This is the fixed frame of a small pneumatic slide, 1,500 a year. Distances run back from its front face.

- Two 9.525 mm shafts, 50.8 mm apart, each run in two slip-fit ball bushings, 15.875 x 22.2 mm, held by 0.64 mm retaining rings for a 5/8 in bore.
- Bumpers plug the bore mouths at 0 and 76.2 mm. Spigot 16.2 x 3 mm, with a 16.8 mm bead 1.6 to 2 mm deep.
- An air cylinder lies midway. Its 15.7 mm shoulder seats at 31.5 mm; its 7/16-20 nose points forward 9.7 mm and takes a 3.2 mm nut. Its side port, at 41.4 mm, needs an 8.3 mm face free.
- A 22 mm square coupler enters the front; its nut reaches 19.1 mm.
- Mounting: two screws 31.75 mm apart, #10 or 1/4-28; 1/8 in dowels 34.9 mm apart, 6.35 mm behind them.
- Narrow sides: #6-32 threads, 60.3 x 15.9 mm.
- Side load 110 N, up to 66.7 mm ahead.
- Room 85 x 30 mm.

The frame must hold four bushings in line, grip a cylinder by its nose and let a coupler in from the front. That gives an H, 72.9 mm wide and 25.4 mm thick, milled from 6061-T6 bar and hard anodised.

The web is 12.7 mm thick, recessed from behind so that 5.8 mm is left for the nose and nut. A 4.6 mm deep scallop frees the side port. The front slot is 25.4 mm wide, 1.7 mm clear of the coupler on each side.

Bushing seats are 15.88 mm, a dry slip fit, and 26.94 mm deep, which leaves 0.2 mm end play under the ring. Between them the bore narrows to 10.3 mm; at full width it would cut into the mounting holes. Each seat has one groove for the ring and one for the bumper's bead.

The side threads are 4.8 mm deep. Their drill stops 0.37 mm from the seats, so that depth is the limit.

The model, in CadQuery:

```python
"""Body. X along the travel from the front face, Y across the legs, the counterbored face at +Z."""

import math
import cadquery as cq

UNC_6_D, UNC_6_DRILL = 3.505, 2.7  # No. 6-32
UNF_QUARTER_D, UNF_QUARTER_DRILL = 6.35, 5.45  # 1/4-28
POINT_ANGLE = 140  # of the drills
EDGE = 0.3  # edge break
LEAD_IN = 0.5
SCREW_10_CBORE = 8.7
BODY_L, BODY_W, BODY_T = 76.2, 72.9, 25.4
CORNER = 0.6
FRONT_SLOT_W, FRONT_SLOT_L, FRONT_SLOT_R = 25.4, 25.7, 3.2
WEB = 12.7
REAR_SLOT_W, REAR_SLOT_R = 28.6, 6.35
SCALLOP_R, SCALLOP_DEPTH = 9.5, 4.6
NOSE_WALL, NOSE_HOLE, CAP_SEAT_D = 5.8, 11.2, 16
SHAFT_PITCH = 50.8
SHAFT_WAY_D = 10.3
MOUNT_PITCH, MOUNT_CBORE_DEPTH = 31.75, 8
MOUNT_THREAD_DEPTH = 12.7  # 1/4-28 from the back
DOWEL_D, DOWEL_DEPTH, DOWEL_PITCH, DOWEL_OFFSET = 3.18, 6.35, 34.9, 6.35  # for 1/8 in dowels
DOWEL_DRILL, DOWEL_DRILL_DEPTH = 3, 7
PATTERN_L, PATTERN_W = 60.3, 15.9  # on the body's sides and the tool plate, so that two slides bolt together
SIDE_THREAD_DEPTH, SIDE_DRILL_DEPTH = 4.8, 6
SIDE_COUNTERSINK_D = 4
WEB_REAR = FRONT_SLOT_L + WEB
MOUNT_X = FRONT_SLOT_L + WEB / 2
SCALLOP_X = WEB_REAR - SCALLOP_DEPTH + SCALLOP_R
BUSHING_L = 22.2
SEAT_D = 15.88  # the catalogue's 0.6250 to 0.6255 in: a dry slip fit, on which the load plates rock
BUSHING_END_PLAY = 0.2  # between the seat's shoulder and the retaining ring, so that the cage isn't clamped
CLIP_T = 0.64
CLIP_GROOVE_D, CLIP_GROOVE_AT, CLIP_GROOVE_W = 16.9, 3.9, 0.75
SEAT_DEPTH = CLIP_GROOVE_AT + CLIP_T + BUSHING_END_PLAY + BUSHING_L
BEAD_GROOVE_D, BEAD_GROOVE_AT, BEAD_GROOVE_W = 16.9, 1.4, 1.5  # in each bushing seat
MOUNT_HOLES = [(MOUNT_X, side * MOUNT_PITCH / 2) for side in (1, -1)]
BODY_DOWELS = [(MOUNT_X + DOWEL_OFFSET, side * DOWEL_PITCH / 2) for side in (1, -1)]
SIDE_HOLES = [(BODY_L / 2 + side * step * PATTERN_L / 2, side * PATTERN_W / 2) for side in (1, -1) for step in (-1, 0, 1)]


def point_length(d):
    """Length of a drill's point."""
    return d / 2 / math.tan(math.radians(POINT_ANGLE / 2))


def blind_hole(d, depth, drill, drill_depth):
    """A tapped or reamed hole down from z = 0, with the drilled end below it."""
    return (
        cq.Workplane("XZ")
        .polyline([
            (0, 0),
            (d / 2, 0),
            (d / 2, -depth),
            (drill / 2, -depth),
            (drill / 2, -drill_depth),
            (0, -drill_depth - point_length(drill)),
        ])
        .close()
        .revolve(360, (0, 0, 0), (0, 1, 0))
        .val()
    )


def holes(plane, points, hole):
    """Copies of a blind hole, sunk into the plane at the points."""
    return cq.Workplane(plane).pushPoints(points).eachpoint(lambda loc: hole.moved(loc), True)


front = cq.Plane((0, 0, 0), (0, -1, 0), (-1, 0, 0))
rear = cq.Plane((BODY_L, 0, 0), (0, 1, 0), (1, 0, 0))
back = cq.Plane((0, 0, -BODY_T / 2), (1, 0, 0), (0, 0, -1))

# The H: two legs, the web between them, and the scallop that frees the front port.
front_slot = cq.Workplane("XY").box(2 * FRONT_SLOT_L, FRONT_SLOT_W, BODY_T).edges("|Z").fillet(FRONT_SLOT_R)
rear_slot = (
    cq.Workplane("XY")
    .box(2 * (BODY_L - WEB_REAR), REAR_SLOT_W, BODY_T)
    .edges("|Z")
    .fillet(REAR_SLOT_R)
    .translate((BODY_L, 0, 0))
)
scallop = cq.Workplane("XY").center(SCALLOP_X, 0).circle(SCALLOP_R).extrude(BODY_T / 2, both=True)
body = (
    cq.Workplane("XY")
    .box(BODY_L, BODY_W, BODY_T, centered=(False, True, True))
    .cut(front_slot)
    .cut(rear_slot)
    .cut(scallop)
    .edges("|Z and (<X or >X)")
    .chamfer(CORNER)
)

# mounting holes: counterbored for #10 screws on one face, tapped 1/4-28 on the other
body = (
    body.copyWorkplane(cq.Workplane("XY", origin=(0, 0, BODY_T / 2)))
    .pushPoints(MOUNT_HOLES)
    .circle(SCREW_10_CBORE / 2)
    .cutBlind(-MOUNT_CBORE_DEPTH)
)
body = body.faces("<Z or >Z").edges().chamfer(EDGE)
body = (
    body.copyWorkplane(cq.Workplane(back))
    .pushPoints(MOUNT_HOLES)
    .cboreHole(UNF_QUARTER_DRILL, UNF_QUARTER_D, MOUNT_THREAD_DEPTH)
)
dowel = blind_hole(DOWEL_D, DOWEL_DEPTH, DOWEL_DRILL, DOWEL_DRILL_DEPTH)
body = body.cut(holes(back, BODY_DOWELS, dowel))

# shaft ways, with a bushing seat at each end, grooved for the bumper's bead and the retaining ring
for end in (front, rear):
    body = (
        body.copyWorkplane(cq.Workplane(end))
        .rarray(SHAFT_PITCH, 1, 2, 1)
        .cboreHole(SHAFT_WAY_D, SEAT_D, SEAT_DEPTH)
    )
body = body.faces("<X or >X").edges("%CIRCLE").chamfer(LEAD_IN)
for d, start, width in ((BEAD_GROOVE_D, BEAD_GROOVE_AT, BEAD_GROOVE_W), (CLIP_GROOVE_D, CLIP_GROOVE_AT, CLIP_GROOVE_W)):
    for end in (front, rear):
        body = body.cut(
            cq.Workplane(end)
            .workplane(offset=-start)
            .rarray(SHAFT_PITCH, 1, 2, 1)
            .circle(d / 2)
            .extrude(-width)
        )

# seat of the cylinder's nose
body = (
    body.copyWorkplane(cq.Workplane("YZ", origin=(WEB_REAR, 0, 0)))
    .pushPoints([(0, 0)])
    .cboreHole(NOSE_HOLE, CAP_SEAT_D, WEB - NOSE_WALL)
)
body = (
    body.edges("%CIRCLE")
    .filter(lambda e: abs(2 * e.radius() - NOSE_HOLE) < 1e-3)
    .edges(">X")
    .chamfer(EDGE)
)

# six #6-32 threads in each narrow side
thread = blind_hole(UNC_6_D, SIDE_THREAD_DEPTH, UNC_6_DRILL, SIDE_DRILL_DEPTH)
for side in (1, -1):
    body = body.cut(holes(cq.Plane((0, side * BODY_W / 2, 0), (1, 0, 0), (0, side, 0)), SIDE_HOLES, thread))
body = body.faces("<Y or >Y").edges("%CIRCLE").chamfer((SIDE_COUNTERSINK_D - UNC_6_D) / 2)

result = body
```
